- Holds an encoder's ring magnet on the rear end of a motor shaft and sets its distance from the sensor.
- All heights start at the shoulder where the shaft steps down from 12 mm to 5.98 mm, with a 0.4 mm fillet in the corner. This thin end is 19 mm long, with a flat 2.5 mm from the axis over its last 9 mm.
- The motor's rear face is at 5 mm, with a 15 mm opening round the shaft.
- Ring magnet: 22 mm outside, 9 mm bore, 1.5 mm thick. Its back belongs at 17.9 mm, which leaves 0.5 mm to the sensor.
- Four posts around the shaft leave a free radius of 16 mm.
- The hub turns at up to 1,400 rpm, must not slip, and must come off with a hand key.
- Quantity: 5,000 a year.

The sensor's gap is only 0.5 mm, so it should not depend on a fitter's feeler gauge. The hub runs down to the shaft's shoulder and stops there, and its own length sets the magnet at 17.9 mm.

To reach that shoulder, a 9 mm nose, 10.4 mm long, passes through the 15 mm opening with 3 mm of air all round. Outside the motor it widens to a 13 mm boss. An M3 × 4 set screw at 13.4 mm height lands on the shaft's flat and ends flush with the boss: 2.5 + 4 = 6.5 mm.

A disc 22 mm across and 1.5 mm thick backs the whole ring for gluing. The 8.9 mm spigot centres it and is 1.2 mm high, so it stays below the ring's face.

All of this is round apart from the screw hole, so the hub is turned from 6061 bar, drilled, tapped and anodised black.

The part in FreeCAD (millimetres):

```python
"""Encoder hub. z = 0 lies on the shaft's shoulder; the bore's chamfer there clears its fillet."""

import FreeCAD as App
import Part
from FreeCAD import Vector

BODY_L = 91
EDGE = 0.3
LEAD_IN = 0.5
TOOL_NOSE = 0.4
CORE_START, CORE_L = 16, 56  # the motor's core: its start, from the motor's mounting face, and its length
CORE_END = CORE_START + CORE_L
BEARING_W = 10
SHOULDER_L = 3
REAR_BEARING = CORE_END + SHOULDER_L
TAIL_BORE = 6
JOURNAL_RUN = 1  # past each bearing
TAIL_START = REAR_BEARING + BEARING_W + JOURNAL_RUN
STANDOFF_L = 16
CARD_START = BODY_L + STANDOFF_L
CHIP_H = 1.1
SENSOR_GAP = 0.5
RING_OD, RING_ID, RING_T = 22, 9, 1.5
RING_START = CARD_START - CHIP_H - SENSOR_GAP - RING_T
ENCODER_HUB_D, ENCODER_HUB_L, ENCODER_DISC_T, ENCODER_SPIGOT_L = 13, 6, 1.5, 1.2
ENCODER_SPIGOT_D = RING_ID - 0.1
ENCODER_NOSE_D = 9  # reaches through the rear face and stops on the shaft's shoulder, which sets the sensor's gap
ENCODER_NOSE_L = RING_START - ENCODER_DISC_T - ENCODER_HUB_L - TAIL_START
ENCODER_SCREW_Z = ENCODER_NOSE_L + ENCODER_HUB_L / 2
ENCODER_SCREW_M = 3


def half_section(*corners):
    """The (radius, z) outline of a turned shape; a square corner can take a third value, its radius."""
    points = [Vector(corner[0], 0, corner[1]) for corner in corners]
    edges = []
    start = points[-1]
    for i, corner in enumerate(corners):
        point = points[i]
        if len(corner) == 3:
            radius = corner[2]
            before = point + (points[i - 1] - point).normalize() * radius
            after = point + (points[(i + 1) % len(points)] - point).normalize() * radius
            centre = before + after - point
            middle = centre + (point - centre).normalize() * radius
            edges.append(Part.LineSegment(start, before).toShape())
            edges.append(Part.Arc(before, middle, after).toShape())
            start = after
        else:
            edges.append(Part.LineSegment(start, point).toShape())
            start = point
    return Part.Face(Part.Wire(edges))


nose, boss = ENCODER_NOSE_L, ENCODER_NOSE_L + ENCODER_HUB_L
disc = boss + ENCODER_DISC_T
top, bore = disc + ENCODER_SPIGOT_L, TAIL_BORE / 2
hub = half_section(
    (bore + LEAD_IN, 0), (ENCODER_NOSE_D / 2 - EDGE, 0), (ENCODER_NOSE_D / 2, EDGE), (ENCODER_NOSE_D / 2, nose, TOOL_NOSE),
    (ENCODER_HUB_D / 2 - EDGE, nose), (ENCODER_HUB_D / 2, nose + EDGE), (ENCODER_HUB_D / 2, boss, TOOL_NOSE),
    (RING_OD / 2, boss), (RING_OD / 2, disc), (ENCODER_SPIGOT_D / 2, disc), (ENCODER_SPIGOT_D / 2, top - EDGE),
    (ENCODER_SPIGOT_D / 2 - EDGE, top), (bore + EDGE, top), (bore, top - EDGE), (bore, LEAD_IN),
).revolve(Vector(0, 0, 0), Vector(0, 0, 1), 360)
hub = hub.cut(Part.makeCylinder(ENCODER_SCREW_M / 2, ENCODER_HUB_D, Vector(0, 0, ENCODER_SCREW_Z), Vector(1, 0, 0)))

result = hub
Part.show(result)
```
